Top plate of a camera drone's body. It ties the body together, takes the pull of four upper motors and carries an isolated camera mount. Positions in mm from the aircraft's centre, nose toward -x.

- M3 body posts: (±42.3, ±54.3), (±9, ±91), (±80.5, ±16).
- M3 motor-ring studs: (±78.9, ±35.6), (±23.6, ±90.9).
- Camera isolators, M3: (-53, 0), (35, 0), (0, ±61). Together they bring 84 N down.
- Each motor lifts 25 N at (±110.5, ±122.5). Its propeller, 88.9 radius, turns about 7 mm below the plate and needs open air.
- Two upright 2 mm cheeks, each with a tab 9 long and 2.5 high, centred at (-96.5, ±11).
- XT60 panel outlet behind the middle board stack: shroud 15.8 x 8.3, M2.5 screws 20.5 apart.
- A hot video unit lies below, x -72 to -28, and open circuit boards behind it.
- Dry outdoor use; 50 a year.

The plate lies over open boards, so it should insulate. Phenolic laminate does, and weighs half as much as aluminium of the same thickness. I rout it from 2.5 mm sheet. I estimate 14 MPa in it at full throttle, to be tested.

The outline follows the interfaces: 169 x 192 mm, with a 29 mm wide tongue running forward to the cheeks. Four concave waists, 93 mm from each motor axis at their middle, leave the propellers' air open, but for the corners at their ends, which reach up to 0.9 mm over the propellers' tips. These corners must be cut back to 89 mm from the motor axes, which still leaves 1.9 mm of laminate beside the stud holes.

A 63 x 46 mm window opens over the boards. It reaches 12 mm over the video unit to let its heat out.

Laminate this thin holds no lasting M3 thread, so the isolator holes are 4.2 mm for press nuts. The cheek slots are 10.7 x 2.2 mm with round ends, as the cutter leaves them, and still pass the square tabs. The outlet's cut-out sits at x = 59, between the rear isolator and the tail.

The part in FreeCAD (millimetres):

```python
"""Deck."""

import math
import FreeCAD as App
import Part
from FreeCAD import Vector

MOTOR_X, MOTOR_Y = 110.5, 122.5
RING_OUT = 99.5
RING_IN = 93.5
BAND_R = (RING_OUT + RING_IN) / 2
LUG_R = 92.5
LUG_ANGLE = 25
M2_HOLE = 2.2
M3_HOLE = 3.2
PLATE_T = 2.5
BODY_X, BODY_Y, HORN_X, HORN_Y, WAIST_R = 84.5, 96, 27, 39, 93
TONGUE_X, TONGUE_W = 106, 29
SIDE_POST, END_POST = (9, 91), (80.5, 16)
PILOT_HOLE = (80, 9)
DECK_WINDOW, DECK_VENT_X = 46, -40  # the window runs forward over the video unit and lets its heat out
DAMPERS = ((-53, 0), (0, -61), (35, 0), (0, 61))
PRESS_NUT_HOLE = 4.2
FPV_W = 20
CHEEK_T = 2
TAB_X = -96.5
TAB_L = 9
OUTLET_X = 59
OUTLET_L = 15.8
OUTLET_W = 8.3
OUTLET_SCREWS = 20.5
CORNERS = ((-1, -1), (1, -1), (1, 1), (-1, 1))


def polar(r, angle, x=0, y=0):
    return x + r * math.cos(math.radians(angle)), y + r * math.sin(math.radians(angle))


def four(x, y):
    return [(sx * x, sy * y) for sx, sy in CORNERS]


def both_sides(points):
    return sorted({(x, side * y) for x, y in points for side in (-1, 1)})


def from_motor(r, angle=0):
    """A point of the rear right quarter, by its radius from the motor and its angle from the inward diagonal, at 225 degrees."""
    return polar(r, 225 + angle, MOTOR_X, MOTOR_Y)


def upright_edges(solid):
    return [e for e in solid.Edges if e.BoundBox.ZLength > PLATE_T / 2]


def holes(points, d):
    return [Part.makeCylinder(d / 2, PLATE_T + 2, Vector(x, y, -1)) for x, y in points]


def slot(x, y, length, width):
    """A cutter with round ends, centred on x, y."""
    r = width / 2
    a = length / 2 - r
    edges = [
        Part.makeLine(Vector(x - a, y - r, -1), Vector(x + a, y - r, -1)),
        Part.Arc(Vector(x + a, y - r, -1), Vector(x + a + r, y, -1), Vector(x + a, y + r, -1)).toShape(),
        Part.makeLine(Vector(x + a, y + r, -1), Vector(x - a, y + r, -1)),
        Part.Arc(Vector(x - a, y + r, -1), Vector(x - a - r, y, -1), Vector(x - a, y - r, -1)).toShape(),
    ]
    return Part.Face(Part.Wire(edges)).extrude(Vector(0, 0, PLATE_T + 2))


def rounded_window(x, length, width, r):
    """A cutter with rounded corners, from x forward, centred on the x axis."""
    box = Part.makeBox(length, width, PLATE_T + 2, Vector(x, -width / 2, -1))
    return box.makeFillet(r, upright_edges(box))


LUGS = four(*from_motor(LUG_R, LUG_ANGLE)) + four(*from_motor(LUG_R, -LUG_ANGLE))
MIDDLE_POSTS = four(*from_motor(BAND_R))
WALL_POSTS = four(*SIDE_POST) + four(*END_POST)
CHEEK_Y = (FPV_W + CHEEK_T) / 2


def body_plate():
    """The outline, with the holes for posts, studs and cheek tabs; the four M2 holes are spare."""
    waist_x, waist_y = from_motor(WAIST_R)
    edges = [
        Part.Arc(
            Vector(sx * HORN_X, sy * BODY_Y, 0),
            Vector(sx * waist_x, sy * waist_y, 0),
            Vector(sx * BODY_X, sy * HORN_Y, 0),
        ).toShape()
        for sx, sy in CORNERS
    ]
    edges += [Part.makeLine(Vector(-HORN_X, y, 0), Vector(HORN_X, y, 0)) for y in (-BODY_Y, BODY_Y)]
    edges.append(Part.makeLine(Vector(BODY_X, -HORN_Y, 0), Vector(BODY_X, HORN_Y, 0)))
    edges += Part.makePolygon([
        Vector(-BODY_X, HORN_Y, 0),
        Vector(-BODY_X, TONGUE_W / 2, 0),
        Vector(-TONGUE_X, TONGUE_W / 2, 0),
        Vector(-TONGUE_X, -TONGUE_W / 2, 0),
        Vector(-BODY_X, -TONGUE_W / 2, 0),
        Vector(-BODY_X, -HORN_Y, 0),
    ]).Edges
    outline = Part.Wire(Part.sortEdges(edges)[0])
    plate = Part.Face(outline).extrude(Vector(0, 0, PLATE_T))

    plate = plate.makeFillet(7, [e for e in upright_edges(plate) if abs(e.CenterOfMass.y) < TONGUE_W / 2 + 0.1])
    plate = plate.makeFillet(3, [e for e in upright_edges(plate) if abs(e.CenterOfMass.y) > HORN_Y - 0.1])

    cutters = holes(LUGS + MIDDLE_POSTS + WALL_POSTS, M3_HOLE)
    cutters += holes(four(*PILOT_HOLE), M2_HOLE)
    cutters += [slot(x, y, TAB_L + 1.7, CHEEK_T + 0.2) for x, y in both_sides([(TAB_X, CHEEK_Y)])]
    return plate.cut(cutters)


cutters = [rounded_window(DECK_VENT_X, DECK_WINDOW / 2 - DECK_VENT_X, DECK_WINDOW, 8)]
cutters += holes(DAMPERS, PRESS_NUT_HOLE)
cutters.append(rounded_window(OUTLET_X - (OUTLET_L + 0.3) / 2, OUTLET_L + 0.3, OUTLET_W + 0.3, 1.3))
cutters += holes([(OUTLET_X + side * OUTLET_SCREWS / 2, 0) for side in (-1, 1)], 2.6)
deck = body_plate().cut(cutters)

result = deck
Part.show(result)
```
